- Bottom end of the telescopic shaft that turns a delta robot's tool. It joins a tube to a cardan joint and catches the inner shaft if the telescope shuts.
- Datum: the joint's centre; z runs up the tube.
- Joint: the cross has trunnions 26 mm from tip to tip. On this part's two arms, closed needle cups of 9 mm diameter and 9 mm length reach 13.55 mm out, each backed by a circlip for a 9 mm bore. The mating yoke, 31 mm across, leans up to 48°.
- Tube: carbon, 20 x 17 mm; it starts at z = 44.
- Inner shaft: 10 mm. It lands on a plate 15 mm across, which lies on a rubber buffer 14 mm across and 14 mm long. The buffer's foot is at z = 18.5.
- Loads: 8 N m in turning, with the joint leaning; 2.4 kN down on the buffer.
- 150 a year.

The 2.4 kN of a closing telescope goes from the buffer straight into the two ears, 1.2 kN each, and never through the bonded tube. I turn the part from 7075 bar and mill the fork.

The ears swell to 31 mm across, which leaves room outside each cup for its circlip's groove. The 14 mm slot between them ends at z = 15.5, so 3 mm of floor stays under the buffer. Bevels on the ears' inner edges let the other yoke pass.

The buffer's seat is 13.6 mm, so it grips the 14 mm rubber. A 4 mm hole through the floor lets air out. Above it a 17 mm bore, as wide as the tube's own, clears the 15 mm plate.

The tube's socket is 20.2 mm across and 30 mm deep. 8 N m puts only 0.4 MPa on the bond. Outside, the 27 mm body tapers to 24 mm over the last 35 mm to save mass.

CAD program (CadQuery, mm):

```python
"""Lower fitting."""

from math import radians, sqrt, tan
import cadquery as cq

DRILL_POINT = 140
LEAD_IN = 0.5
GLUE_GAP = 0.2  # on the diameter
YOKE_D, YOKE_L, YOKE_FLOOR = 27, 40, 15.5
EARS_D, EARS_CONE_Z, EARS_CHAMFER = 31, (7, 16), 1  # the ears swell out round the cups and their circlips
EAR_W, EAR_L, EAR_GAP, EAR_NOSE_R, EAR_ROOT_R, EAR_MOUTH_D = 13, 15, 14, 6, 4, 9.8
EAR_BEVEL, EAR_BEVEL_Z = 1.3, 9  # on their inner edges, where the two yokes pass each other
CUP_OD = 9
CUP_SEAT_D = CUP_OD - 0.02  # R7: it draws the needles in to 0.01 of play on the trunnions
CUP_GROOVE_D, CUP_GROOVE_W, CUP_GROOVE_OUT = 9.4, 0.9, 14.4  # DIN 472, and its outer flank from the joint's centre
TELESCOPE_D, FITTING_L, FITTING_TIP_D, FITTING_TAPER_L = 20, 74, 24, 35
TELESCOPE_WALL, FITTING_SOCKET_L, FITTING_BORE_Z, FITTING_VENT_D = 1.5, 30, 22, 4
TELESCOPE_BORE = TELESCOPE_D - 2 * TELESCOPE_WALL
CLOSING_BUFFER = (14, 6, 14)  # outside, bore, length
BUFFER_GRIP, BUFFER_SEAT_Z = 0.4, 18.5


def revolved(points):
    """The solid revolved about Z, from its (diameter, z) corners."""
    return cq.Workplane("XZ").polyline([(d / 2, z) for d, z in points]).close().revolve(360, (0, 0, 0), (0, 1, 0))


def yoke_body(hub):
    """Two ears, whose pins lie along x, on a round hub that ends in those (diameter, z) corners."""
    length = hub[-1][1]
    body = revolved([
        (0, -EAR_W / 2),
        (EARS_D - 2 * EARS_CHAMFER, -EAR_W / 2),
        (EARS_D, -EAR_W / 2 + EARS_CHAMFER),
        *zip((EARS_D, YOKE_D), EARS_CONE_Z),
        *hub,
        (0, length),
    ])
    gap = (
        cq.Workplane("XY")
        .box(EAR_GAP, 2 * YOKE_D, 2 * YOKE_D)
        .edges("|Y")
        .fillet(EAR_ROOT_R)
        .translate((0, 0, YOKE_FLOOR - YOKE_D))
    )
    ear = (
        cq.Workplane("YZ")
        .moveTo(0, -EAR_W / 2)
        .lineTo(EAR_W / 2 - EAR_NOSE_R, -EAR_W / 2)
        .tangentArcPoint((EAR_NOSE_R, EAR_NOSE_R))
        .lineTo(EAR_W / 2, EAR_L - EAR_ROOT_R)
        .tangentArcPoint((EAR_ROOT_R, EAR_ROOT_R))
        .lineTo(YOKE_D, EAR_L)
        .lineTo(YOKE_D, EAR_L + length)
        .lineTo(0, EAR_L + length)
        .mirrorY()
        .extrude(YOKE_D, both=True)
    )
    yoke = body.cut(gap).intersect(ear)

    bevel = (
        cq.Workplane("XY")
        .box(EARS_D, sqrt(2) * ((EAR_GAP - EAR_W) / 2 + EAR_BEVEL), YOKE_L)
        .translate((0, 0, EAR_BEVEL_Z - YOKE_L / 2))
    )
    for angle in (45, -45):
        yoke = yoke.cut(bevel.rotate((0, 0, 0), (0, 0, 1), angle))

    cup = revolved([
        (0, 0),
        (CUP_SEAT_D, 0),
        (CUP_SEAT_D, CUP_GROOVE_OUT - CUP_GROOVE_W),
        (CUP_GROOVE_D, CUP_GROOVE_OUT - CUP_GROOVE_W),
        (CUP_GROOVE_D, CUP_GROOVE_OUT),
        (CUP_SEAT_D, CUP_GROOVE_OUT),
        (CUP_SEAT_D, EARS_D / 2 - (EAR_MOUTH_D - CUP_SEAT_D) / 2),
        (EAR_MOUTH_D, EARS_D / 2),
        (0, EARS_D / 2),
    ])
    for angle in (90, -90):
        yoke = yoke.cut(cup.rotate((0, 0, 0), (0, 1, 0), angle))
    return yoke


SOCKET_D, BUFFER_SEAT_D = TELESCOPE_D + GLUE_GAP, CLOSING_BUFFER[0] - BUFFER_GRIP

bore = revolved([
    (0, FITTING_L),
    (SOCKET_D + 2 * LEAD_IN, FITTING_L),
    (SOCKET_D, FITTING_L - LEAD_IN),
    (SOCKET_D, FITTING_L - FITTING_SOCKET_L),
    (TELESCOPE_BORE, FITTING_L - FITTING_SOCKET_L),
    (TELESCOPE_BORE, FITTING_BORE_Z),
    (BUFFER_SEAT_D, FITTING_BORE_Z - (TELESCOPE_BORE - BUFFER_SEAT_D) / 2 / tan(radians(DRILL_POINT / 2))),
    (BUFFER_SEAT_D, BUFFER_SEAT_Z),
    (FITTING_VENT_D, BUFFER_SEAT_Z),
    (FITTING_VENT_D, 0),
    (0, 0),
])

result = yoke_body([(YOKE_D, FITTING_L - FITTING_TAPER_L), (FITTING_TIP_D, FITTING_L)]).cut(bore)
```
